A waste bin in a litter drum stands upside down, and your part closes it, holds its bag and carries a flap. Origin: centre of the bin's rim; z into the bin.

- Bin: 228 (x) x 259 (y), corners 20, wall 2, draft 1.5 degrees. On each end wall a ledge at x -38, 36 wide, 12 high, stands out 0.8 mm; a key at x 38 stands out 3.1. Outside the end walls 3.6 mm are free.
- Below: rails at y ±121.5 and a foam seal, at z -2.5.
- Mouth: x 24 to 98, y ±107.5.
- Flap: hinge at x 16, z 5.5, between y ±112.5, on 3 mm pins; 3.5 mm thick, opens 50 degrees inward. Its spring rests a leg at x 2 to 16, y 111, z 1. At each end of the flap a stop peg, 13 to 17.5 mm from the hinge, stands out 4.5 mm.

Up to 3.5 kg of waste lies on it, or hangs from it as the owner lifts the bin. Changed by hand, no tools. 30,000 a year.

PP bends without cracking and stands urine, so plate, lip and hooks can be one moulding. The plate is 2.5 mm thick, which fills the space between rim and rails. A lip 9 mm high goes inside the bin with 0.15 mm to spare, and the bag, turned over the rim, lies between the two. Its film is thinner than that gap, so only its folds are pinched.

Two hooks, one at each end, hold the 34 N when the bin is lifted. Their 2.3 mm legs spring over the ledges by about 0.9 mm on 12 mm of length: 1.5 x 2.3 x 0.9 / 12² is roughly 2 % strain, which PP takes at every bag change. Turned round, the hooks meet the bin's keys, so the frame fits one way only.

The mouth has a raised seat, 3.75 mm high, so the flap shuts above the dirt on the plate. Two ears take the hinge pins, and their edges stop the flap at 50 degrees. A small pad supports the spring's leg. Openings under the barbs let the core form them without slides.

CAD program (CadQuery, mm):

```python
"""Bag frame. The origin lies on the drum's axis: the centre of the bin's rim is at x -46, y -32.5, z 113.5, and the axes point as in the brief."""

import cadquery as cq
from math import atan2, cos, degrees, hypot, radians, sin, tan

DRAFT, RIB_DRAFT, SHUT_OFF = 1, 0.5, 4  # the last is the lean where a mould's halves shut on each other
PIN_PRESS_D = 2.92
PARTITION = 3
SEAT_Z = 104
MOUTH_X, MOUTH_Y, MOUTH_ROUND = (-22, 52), (-140, 75), 10
EAR_WIDE = 8
KNUCKLE_PLAY = 1
CHEEK = 3
BIN_X, BIN_Y, BIN_WALL, BIN_ROUND, BIN_DRAFT = (-160, 68), (-162, 97), 2, 20, 1.5
BIN_MID = (sum(BIN_X) / 2, sum(BIN_Y) / 2)
SEAL_ROOM = 4
BAG_FRAME_Z, BAG_FRAME, BAG_LIP = SEAT_Z + PARTITION + SEAL_ROOM, 2.5, 9
BIN_Z = BAG_FRAME_Z + BAG_FRAME
BAG_PLAY = 0.15
HOOK_X, HOOK_WIDE, HOOK_LEG, HOOK_HIGH, HOOK_DRAFT = -84, 48, 2.3, 22, 0.6
BARB_WIDE, LEDGE_OUT, LEDGE_HIGH = 32, 0.8, 12
FLAP = 3.5
FLAP_X = -30
FLAP_RISE = 5.5
FLAP_SWING = 50
FLAP_LAP = 5
FLAP_PEG_X = 13
WIRE_D = 0.6
COIL_R = 4.2
SPRING_LEG = 14
FAR = 400


def slope(angle):
    return tan(radians(angle))


def polar(r, angle):
    return r * cos(radians(angle)), r * sin(radians(angle))


def pad(xs, ys, z0, z1, r=0, draft=DRAFT):
    """A block with corners of radius r that narrows from z0 to z1."""
    sections = []
    for z, less in ((z0, 0), (z1, abs(z1 - z0) * slope(draft))):
        section = cq.Sketch().rect(xs[1] - xs[0] - 2 * less, ys[1] - ys[0] - 2 * less)
        if r:
            section = section.vertices().fillet(r - less)
        sections.append(section.moved(cq.Location((sum(xs) / 2, sum(ys) / 2, z))))
    return cq.Workplane("XY").placeSketch(*sections).loft(ruled=True)


def cheeks(ys, z, reach):
    """The room of a hinge lug's two walls, which are thickest at z and taper toward the reach."""
    near, far = (pad((-FAR, FAR), (y, y + CHEEK), z, z + reach, draft=RIB_DRAFT + 0.1) for y in (ys[0], ys[1] - CHEEK))
    return near.union(far)


def spread(span, by):
    return span[0] - by, span[1] + by


def about(middle, half):
    return middle - half, middle + half


def both_ends(shape):
    """A shape at the bin's rear end, and its twin at the front."""
    return shape.union(shape.mirror("XZ", (0, BIN_MID[1], 0)))


def barb_window():
    """The way in for the mould, under a barb of the bag frame; it leans on the three sides that the cavity shuts on."""
    catch, leg = BIN_Z + LEDGE_HIGH + BAG_PLAY, BIN_Y[1] + LEDGE_OUT + BAG_PLAY + 0.4
    way = pad(about(HOOK_X, BARB_WIDE / 2 + 0.3), (BIN_Y[1] - 0.3, leg + 1), catch, BAG_FRAME_Z, draft=-SHUT_OFF)
    return way.intersect(pad((-FAR, FAR), (0, leg), BAG_FRAME_Z, catch, draft=HOOK_DRAFT))


FLAP_Y = spread(MOUTH_Y, FLAP_LAP)
FLAP_Z = BIN_Z + FLAP_RISE
SPRING_Y = FLAP_Y[1] - 1.3
FLAP_EARS = [(FLAP_Y[0] - KNUCKLE_PLAY - EAR_WIDE, FLAP_Y[0] - KNUCKLE_PLAY), (FLAP_Y[1] + KNUCKLE_PLAY, FLAP_Y[1] + KNUCKLE_PLAY + EAR_WIDE)]

# holds the bag in the bin and carries the flap
lip = BIN_WALL + BAG_PLAY  # the bag lies between this lip and the bin's rim
face, catch = BIN_Y[1] + LEDGE_OUT + BAG_PLAY, BIN_Z + LEDGE_HIGH + BAG_PLAY
frame = (
    pad(spread(BIN_X, 0.6), spread(BIN_Y, 0.6), BAG_FRAME_Z, BIN_Z, BIN_ROUND + 0.6)
    .union(pad(spread(BIN_X, -lip), spread(BIN_Y, -lip), BIN_Z, BIN_Z + BAG_LIP, BIN_ROUND - lip, BIN_DRAFT))
    .cut(pad(spread(BIN_X, -lip - 1.9), spread(BIN_Y, -lip - 1.9), BIN_Z, BIN_Z + BAG_LIP, BIN_ROUND - lip - 1.9, -DRAFT))
    .cut(pad(about(FLAP_X, 6), (-FAR, FAR), BIN_Z, BIN_Z + 2 * BAG_LIP, draft=-2))  # ways for the hinge pins
    .union(pad(spread(MOUTH_X, 2), spread(MOUTH_Y, 2), BIN_Z, FLAP_Z - FLAP / 2, MOUTH_ROUND + 2))  # the flap's seat
    .cut(pad(MOUTH_X, MOUTH_Y, BAG_FRAME_Z, FLAP_Z, MOUTH_ROUND, -DRAFT))
)

# a thumb nail pulls it off the bin's ledge
barb = (
    cq.Workplane("YZ", origin=(HOOK_X, 0, 0))
    .polyline([(face + 0.6, catch), (BIN_Y[1] - 0.1, catch), (BIN_Y[1] - 0.1, catch + 0.6), (face + 0.6, catch + 5)])
    .close()
    .extrude(BARB_WIDE / 2, both=True)
)
hook = (
    pad(about(HOOK_X, HOOK_WIDE / 2), (face, face + HOOK_LEG), BAG_FRAME_Z, BIN_Z + HOOK_HIGH, draft=HOOK_DRAFT)
    .union(pad(about(HOOK_X, HOOK_WIDE / 2), (BIN_Y[1] - 1, face + HOOK_LEG), BAG_FRAME_Z, BIN_Z, draft=HOOK_DRAFT))
    .union(barb)
)
frame = frame.union(both_ends(hook)).cut(both_ends(barb_window()))
frame = frame.union(pad((FLAP_X - SPRING_LEG - 1, FLAP_X - 7), about(SPRING_Y, 4), BIN_Z, FLAP_Z - COIL_R - WIRE_D / 2))  # the spring's leg presses here

x, z = polar(hypot(FLAP_PEG_X, FLAP / 2), FLAP_SWING + degrees(atan2(FLAP / 2, FLAP_PEG_X)))  # where the open flap's pegs meet the ears
edge = [(-4.2, -FLAP_RISE), (x + 0.2, -FLAP_RISE), (x, z), (x - 0.4, z + 1), (x - 3, z + 1), (-3.9, 2)]
for y0, y1 in FLAP_EARS:
    side = cq.Workplane("XZ", origin=(FLAP_X, y0 - 1, FLAP_Z))
    ear = side.polyline(edge).close().extrude(-(EAR_WIDE + 2))
    frame = frame.union(ear.intersect(cheeks((y0, y1), BIN_Z, FLAP_RISE + z + 2)))
    pin = cq.Workplane("XZ", origin=(FLAP_X, y0 - 1, FLAP_Z)).circle(PIN_PRESS_D / 2).extrude(-(EAR_WIDE + 2))
    frame = frame.cut(pin)

result = frame
```
